- Carries one folding arm of a 206 g quadcopter and joins it to the body. 120,000 a year.
- Datum: hinge axis; x outward along the open arm; y toward the fold; z = 0 on the lower shell's seat.
- Arm root: radius 9.4, tapering 2° a side; with its washer it needs z = 3.1 to 13.35. It folds 130° toward +y and stops on this part at both ends, when open at x = -6.2 on the -y side.
- Steel pin: 2.54 mm, head 4.8 x 1.0, not to stand out.
- Spring finger: tail 2.4 thick, 7.6 high, 7.5 long, running inward from x = -17 at y = 2.4, z = 8.2.
- Body notch: 21.1 wide at x = -25, up to z = 17.45.
- Screws, 1.7 mm: (-32.1, -6.1), where a 4 mm post of the upper shell ends at z = 1.2, and (-39.9, 6.0).
- Six wires, up to 1.0 mm, pass the hinge unseen.
- Load at x = 54.7, z = -44.4: 22 N up or 10 N sideways.

22 N at 54.7 mm puts 1.2 N m into the fork, so the arm's root is held between two lugs, with the pin through both. ABS is tough enough for knocks. Injection moulding suits this shape at 120,000 a year.

One slide enters from the arm's end and forms the fork gap, the wire groove and the finger's socket. A second comes from the root and hollows the upper lug, which keeps the section near 1.2 mm as far out as x = -4.8. Pockets under the lower lug do the same there. The upper lug's nose, round the pin, stays solid and is 4 mm thick, over three times the rest. It sets the cooling time and can sink on top, so the mould must be gated there, and the first shots cut open to look for voids.

The fork is closed on the -y side, where a wall stops the open arm. On the +y side it is cut back to about x = -20, and the folded arm comes to rest there at 130°.

The pin's holes are 2.5 mm, a press fit. Its head sits in a 3 mm deep recess.

The wires run in a groove in the lower lug, away from the fold, then into a clip with a 1.7 mm slot. The root is an open tub with a 1.2 mm floor, which the post and screws clamp to the shell.

CAD program (build123d, mm):

```python
"""Clevis A. Here z = 0 is 47.6 below the brief's datum; u and v are the brief's x and y.
Constants ending in _X, _Y or _SCREW, and the x of clevis_edge, are measured from the middle of the body."""

import functools
import math
from build123d import *

WALL, THIN = 1.1, 1.0
DRAFT, FINE_DRAFT = 1.0, 0.6
CLEAR_D = 1.9
HINGE_X, HINGE_Y = 53.8, 67.1
ARM_ANGLE = 32.5
FOLD = 130
CLEVIS_R, CLEVIS_TAPER, CLEVIS_Z, CLEVIS_TOP, CLEVIS_WALL = 9.9, 1.2, 47.6, 65.0, 1.2
CLEVIS_BEVEL, FORK_Z, FORK_LEAD_IN = (1.5, 2.4), (50.7, 60.95), (6.3, 10)
CLEVIS_ROOT_X, CLEVIS_ROOT_LEAN, CLEVIS_TUB_X, CLEVIS_SQUARE_X = 18.9, 25, 28.0, 30.5
SHELL_SCREW = (23.4, 55.0)
CLEVIS_SCREW = (23.4, 40.6)
WIRE_GROOVE, LUG_POCKET, LUG_CORE_ENDS = (-7.9, -2.7), [(-29, -1.0), (-4, -1.0), (-4, 7.8), (-33, 7.8)], (-4.8, -11.5, -26.0)
LUG_NOSE_POCKET = [(-2.6, 4.0), (3.2, 2.6), (3.6, -1.0), (7.2, -1.0), (6.0, 4.4), (2.4, 7.2), (-2.6, 7.6)]
WIRE_CLIP, WIRE_CLIP_SLOT = ((-35.2, -2.7), 4.5, 58.6), (1.7, 54.6)  # place, width and top; the slot's width and foot
PIN_D = 2.5
PIN_RECESS = (5.8, 62.0)
DETENT_Z, DETENT_H, DETENT_T, DETENT_REACH = 55.8, 7.6, (1.3, 2.4), 11.5  # thickness at the nose and at the root
DETENT_MOUTH = -17.0
DETENT_GAP = (0.9, 0.4)
ARM_R = 9.4
ARM_TAPER = 2.0
ARM_BUTT = 6.2
SIDES = (1, -1)
FRONT = Plane.XZ  # sketch in x and z; its heights run toward -y
FLANK = Plane.YZ  # sketch in y and z; its heights run toward +x
sin, cos, tan = (lambda a, f=f: f(math.radians(a)) for f in (math.sin, math.cos, math.tan))


def poly(points, r=0):
    """A flat outline, with its corners rounded to r."""
    face = Face(Wire.make_polygon([(*p, 0) for p in points]))
    return face.fillet_2d(r, face.vertices()) if r else face


def rect(x0, x1, y0, y1, r=0):
    return poly([(x0, y0), (x1, y0), (x1, y1), (x0, y1)], r)


def plate(w, l, at=(0, 0), r=0):
    return rect(at[0] - w / 2, at[0] + w / 2, at[1] - l / 2, at[1] + l / 2, r)


def pad(face, start, end, draft=0, on=Plane.XY):
    """The outline extruded from one height to another, narrowing by its draft."""
    solid = Solid.extrude(Pos(0, 0, start) * face, (0, 0, end - start))
    if draft:
        sides = [f for f in solid.faces() if abs(f.normal_at().Z) < 0.5]
        solid = solid.draft(sides, Plane((0, 0, start), z_dir=(0, 0, end - start)), draft)
    return on * solid


def post(at, d, start, end, draft=0, on=Plane.XY):
    """A round boss or hole of diameter d at its start, narrowing by its draft."""
    base, h = Plane((*at, start), z_dir=(0, 0, end - start)), abs(end - start)
    return on * (Solid.make_cone(d / 2, d / 2 - h * tan(draft), h, base) if draft else Solid.make_cylinder(d / 2, h, base))


def facet(a, b, z, lean):
    """The side through a and b at height z, which leans in as it rises."""
    return Plane((*a, z), z_dir=Vector(b[1] - a[1], a[0] - b[0]).normalized() + Vector(0, 0, tan(lean)))


def cut(*tools):
    add(list(tools), mode=Mode.SUBTRACT)


def common(a, b):
    return Compound(a.intersect(b).solids())


def to_arm(x, y):
    """A point of the rear left quarter of the body as (u, v)."""
    x, y = x - HINGE_X, y - HINGE_Y
    return (x * cos(ARM_ANGLE) + y * sin(ARM_ANGLE), x * sin(ARM_ANGLE) - y * cos(ARM_ANGLE))


def flank(r, taper, u):
    """Half width at u of a link that tapers outward from its round end."""
    return r / cos(taper) - u * tan(taper)


def clevis_edge(x, side, more=0.0):
    """Where one flank of the clevis crosses the plane at x, as (u, v)."""
    width = flank(CLEVIS_R + more, CLEVIS_TAPER, 0)
    u = (x - HINGE_X - side * width * sin(ARM_ANGLE)) / (cos(ARM_ANGLE) - side * tan(CLEVIS_TAPER) * sin(ARM_ANGLE))
    return (u, side * flank(CLEVIS_R + more, CLEVIS_TAPER, u))


def tongue(r, taper, way, ends):
    """An outline with a round end about the hinge axis (toward +u if way is 1), closed through the points ends."""
    touch = [(r * sin(taper), side * r * cos(taper), 0) for side in SIDES]
    corners = [touch[1], *((*p, 0) for p in ends), touch[0]]
    return Face(Wire([Edge.make_three_point_arc(touch[0], (way * r, 0, 0), touch[1]), *(Edge.make_line(a, b) for a, b in zip(corners, corners[1:]))]))


def fold_line():
    """The folded arm's flank: its normal and its direction, seen from the clevis."""
    a = FOLD + 90 - ARM_TAPER
    return Vector(cos(a), sin(a)), Vector(sin(a), -cos(a))


def detent_point(out, along):
    n, t = fold_line()
    return tuple(n * (ARM_R + out) + t * along)[:2]


def detent_v():
    """The middle of the detent's tail."""
    return detent_point(DETENT_GAP[1], DETENT_REACH)[1] + 0.6 - DETENT_T[1] / 2


def clevis_stretch(x0, x1, more):
    return poly([clevis_edge(x, side, more) for x, side in ((x0, -1), (x1, -1), (x1, 1), (x0, 1))])


def clevis_tub():
    """The open root, inside the body."""
    return pad(clevis_stretch(CLEVIS_ROOT_X - 3, CLEVIS_TUB_X, -CLEVIS_WALL), CLEVIS_TOP + 1, CLEVIS_Z + CLEVIS_WALL, FINE_DRAFT)


def groove_floor(u):
    return CLEVIS_Z + THIN + (CLEVIS_R - u) * tan(FINE_DRAFT)


def fork_gap():
    """What the slide forms: the gap between the lugs with its lead-in, the tunnel behind it, the wire groove and the detent's socket."""
    n, _ = fold_line()
    inner = lambda u: flank(CLEVIS_R - CLEVIS_WALL, CLEVIS_TAPER, -ARM_BUTT) + (u + ARM_BUTT) * tan(FINE_DRAFT)
    outer = flank(CLEVIS_R, CLEVIS_TAPER, -21) - 0.15
    stop, butt, far, back = (ARM_R - n.Y * outer) / n.X, -ARM_BUTT - 0.03, 40, -50
    plan = [(back, -inner(back)), (butt, -inner(butt)), (butt, -14), (far, -14), (far, 14), (stop, 14), (stop, inner(stop)), (back, inner(back))]
    ramp, lead_in = FORK_LEAD_IN
    opening = ((back, back * tan(FINE_DRAFT)), (ramp, ramp * tan(FINE_DRAFT)), (far, ramp * tan(FINE_DRAFT) + (far - ramp) * tan(lead_in)))
    heights = [(u, FORK_Z[k] + way * more) for k, way in ((0, -1), (1, 1)) for u, more in opening[::-way]]
    (v0, v1), tail = WIRE_GROOVE, DETENT_T[1]
    with BuildPart() as gap:
        add(common(pad(poly(plan), CLEVIS_Z + CLEVIS_WALL - 0.3, CLEVIS_TOP - 1), pad(poly(heights), -20, 20, on=FRONT)))
        add(pad(rect(v0 - 0.5, v1 + 0.5, groove_floor(far), FORK_Z[0] + 2), far, back, FINE_DRAFT, FLANK))
        cut(pad(plate(tail + 2.6, 14, (detent_v(), DETENT_Z)), back / 1.3, DETENT_MOUTH, FINE_DRAFT, FLANK))
        add(pad(plate(tail, DETENT_H, (detent_v(), DETENT_Z)), back, DETENT_MOUTH + 1, on=FLANK))
        split(bisect_by=facet(to_arm(CLEVIS_TUB_X, 1), to_arm(CLEVIS_TUB_X, 0), CLEVIS_TOP + 1, -FINE_DRAFT))
    return gap.part


def lug_core():
    """What the second slide takes out from the root: the hollow of the upper lug, its lower skin over the wires, and all behind the detent's socket."""
    v, socket, skin = CLEVIS_R - 1.5, detent_v() - DETENT_T[1] / 2 - WALL, FORK_Z[1] + 2
    rooms = ((-v, v, FORK_Z[1] + 0.4, CLEVIS_TOP - 0.7), (-v, socket + 0.3, FORK_Z[1] - 1.3, skin), (socket - 0.7, CLEVIS_R - 0.5, FORK_Z[0] - 0.15, skin))
    first, *others = (pad(rect(*section), -65, end, FINE_DRAFT, FLANK) for section, end in zip(rooms, LUG_CORE_ENDS))
    return first.fuse(*others)


@functools.cache
def make_clevis_a():
    floor, (bevel_w, bevel_h) = CLEVIS_Z + CLEVIS_WALL, CLEVIS_BEVEL
    plan = lambda less: tongue(CLEVIS_R - less, CLEVIS_TAPER, 1, [clevis_edge(CLEVIS_ROOT_X + less, side, -less) for side in (-1, 1)])
    knee = CLEVIS_TOP - bevel_h
    with BuildPart() as clevis:
        add(pad(plan(0), floor, CLEVIS_TOP, FINE_DRAFT))
        less = (knee - floor) * tan(FINE_DRAFT) - 0.5 * bevel_w / bevel_h
        bevel = pad(clevis_stretch(CLEVIS_SQUARE_X, 80, 3), knee - 0.3, CLEVIS_TOP + 1).cut(pad(plan(less), knee - 0.5, CLEVIS_TOP + 1.5, math.degrees(math.atan2(bevel_w, bevel_h))))
        cut(bevel)
        add(pad(plan(0), floor, CLEVIS_Z, 30))
        cut(fork_gap(), clevis_tub())
        split(bisect_by=facet(to_arm(CLEVIS_ROOT_X, 0), to_arm(CLEVIS_ROOT_X, 1), floor + 2, CLEVIS_ROOT_LEAN), keep=Keep.BOTTOM)
        # the wires are pressed into a clip, so that their slack stays in the arm
        (at, width, top), (slot, foot) = WIRE_CLIP, WIRE_CLIP_SLOT
        add(pad(plate(WALL + 0.1, width, at), floor, top, FINE_DRAFT).cut(pad(plate(4, slot, at), top + 0.1, foot, FINE_DRAFT)))
        cut(lug_core(), pad(poly(LUG_POCKET, 1), CLEVIS_Z - 1, FORK_Z[0] - THIN), pad(poly(LUG_NOSE_POCKET, 1), CLEVIS_Z - 1, FORK_Z[0] - WALL))
        cut(post((0, 0), PIN_RECESS[0], CLEVIS_TOP + 1, PIN_RECESS[1], DRAFT), post((0, 0), PIN_D, CLEVIS_Z - 1, CLEVIS_TOP))
        cut(*(post(to_arm(*at), CLEAR_D, CLEVIS_Z - 1, floor + 1) for at in (SHELL_SCREW, CLEVIS_SCREW)))
    return clevis.part


result = make_clevis_a()
```
